This gear turns one propeller of a small drone from a brushed motor. All heights are in mm above the floor, on the rotor's axis.

- Pinion: PA6, 11 teeth, module 0.3, 20°, profile shift +0.3, at 12.0 centres, heights 32.7 to 35.9.
- Shaft: steel, its 1.8 knurled tail running from 32.3 to its end at 38.0. The bush below ends at 31.9; leave 0.3 of end float.
- Frame top at 31.9; cover's underside at 36.5, with an 8 hole round the axis.
- Propeller: sits at 41.5, with a hexagonal socket 3.75 across flats up to 48.1. A 1.7 thread-forming screw comes down the axis to 43.3.
- Torque 5 mN·m at 4,700 rpm, 8.4 mN·m at 6,000 rpm; lift 0.61 N.
- Runs dry, in open air.
- Needed: 400,000 a year.

Centres of 12.0 mm at module 0.3 make 80 teeth in all, so the gear has 69. A shift of -0.3 matches the pinion's, and the teeth are thinned 0.07 mm for backlash.

Peak tooth load is 8.4 / 10.35 = 0.8 N on a 2 mm face, about 3 MPa at the root. Acetal carries that easily and runs dry against the pinion, and it can be moulded with hub and drive in one piece.

The bore is 1.7 mm, a press on the knurl, and blind at 38.0. The gear is pushed on until the bore bottoms on the shaft's end, which puts the hub's face at 32.2: the 0.3 mm float needs no gauge.

Above the teeth an octagonal sleeve passes the cover's hole. A collar seats the propeller at 41.5, and a hexagon 3.6 mm across flats drives it. The hexagon ends at 47.5, which leaves 0.6 mm in the socket for the gate's pip. The web is 0.85 mm thick with six holes.

The part in CadQuery (millimetres):

```python
"""Main gear."""

from math import acos, cos, degrees, radians, sin, tan
import cadquery as cq

DRAFT = 1
PILOT = 1.35
PROP_SCREW_LONG = 6
PILOT_SPARE = 0.6
MODULE = 0.3
GEAR_TEETH = 69
SHIFT = 0.3
DEDENDUM = 1.4
GEAR_THINNED = 0.07
FRAME_TOP = 31.9
TUBE_BOTTOM = 22.5
SHAFT_LONG = 15.5
SHAFT_TAIL = 1.8
GEAR_LOW = 33.1
GEAR_HIGH = 35.1
END_FLOAT = 0.3  # left when the gear's blind bore bottoms on the shaft's end
GEAR_WEB, GEAR_HUB, GEAR_HOLES, GEAR_HOLE_R, GEAR_HOLE_D = 0.85, 4.4, 6, 6, 4.8
SLEEVE_FLATS, DRIVE_FLATS, DRIVE_TOP = 5.1, 3.6, 48.1
SEAT_D, SEAT_HIGH, GATE_ROOM = 4.6, 0.3, 0.6  # the propeller sits on a collar, clear of its own gate's pip and of the gear's
PRESS = 0.1
LEAD_IN = 0.3
HUB_BOTTOM = 41.5
PROP_SCREW_Z = 49.3


def polar(r, angle):
    return (r * cos(radians(angle)), r * sin(radians(angle)))


def level(z):
    return cq.Workplane("XY", origin=(0, 0, z))


def hole(d, start, end):
    return level(start).circle(d / 2).extrude(end - start)


def lead_in(d, z):
    """The chamfer at the mouth of a bore that runs from z upward."""
    return level(z).circle(d / 2 + LEAD_IN).extrude(1.5 * LEAD_IN, taper=45)


def gear_outline(plane, teeth, shift, thinned):
    """Involute teeth of 20 degrees, the first on +X."""
    pitch = MODULE * teeth / 2
    base, tip, root = pitch * cos(radians(20)), pitch + MODULE * (1 + shift), pitch - MODULE * (DEDENDUM - shift)
    involute = lambda r: degrees(tan(acos(min(base / r, 1))) - acos(min(base / r, 1)))
    half = lambda r: 90 / teeth + degrees((2 * shift * MODULE * tan(radians(20)) - thinned) / (2 * pitch)) + involute(pitch) - involute(r)
    radii = [root, (root + tip) / 2, tip]
    outline = plane.moveTo(*polar(root, -half(root)))
    for k in range(teeth):
        middle = 360 * k / teeth
        rising, falling = ([polar(r, middle + way * half(r)) for r in radii[::-way]] for way in (-1, 1))
        if k > 0:
            outline = outline.lineTo(*rising[0])
        outline = outline.threePointArc(*rising[1:]).lineTo(*falling[0]).threePointArc(*falling[1:])
    return outline.close()


def prism(flats, sides, start, end):
    """A polygon with a corner on +X, measuring flats across at its start and narrowing upward."""
    return level(start).polygon(sides, flats / cos(radians(180 / sides))).extrude(end - start, taper=DRAFT * 0.6)


rim = MODULE * (GEAR_TEETH / 2 - DEDENDUM - SHIFT) - GEAR_WEB
gear = gear_outline(level(GEAR_LOW), GEAR_TEETH, -SHIFT, GEAR_THINNED).extrude(GEAR_HIGH - GEAR_LOW)
gear = gear.cut(level(GEAR_LOW).circle(rim).extrude(GEAR_HIGH - GEAR_WEB - GEAR_LOW, taper=3))
gear = gear.cut(
    level(GEAR_LOW)
    .polarArray(GEAR_HOLE_R, 0, 360, GEAR_HOLES)
    .circle(GEAR_HOLE_D / 2)
    .extrude(GEAR_HIGH - GEAR_LOW)
)

hub_low = FRAME_TOP + END_FLOAT
hub = level(hub_low).circle(GEAR_HUB / 2).extrude(GEAR_HIGH - GEAR_WEB - hub_low, taper=-DRAFT)
sleeve = prism(SLEEVE_FLATS, 8, GEAR_HIGH, HUB_BOTTOM - SEAT_HIGH)
seat = level(HUB_BOTTOM - SEAT_HIGH).circle(SEAT_D / 2).extrude(SEAT_HIGH)
drive = prism(DRIVE_FLATS, 6, HUB_BOTTOM, DRIVE_TOP - GATE_ROOM)  # drives the propeller
gear = gear.union(hub).union(sleeve).union(seat).union(drive)

gear = gear.cut(hole(SHAFT_TAIL - PRESS, FRAME_TOP, TUBE_BOTTOM + SHAFT_LONG))
gear = gear.cut(lead_in(SHAFT_TAIL - PRESS, hub_low))
gear = gear.cut(hole(PILOT, PROP_SCREW_Z - PROP_SCREW_LONG - PILOT_SPARE, DRIVE_TOP))

result = gear
```
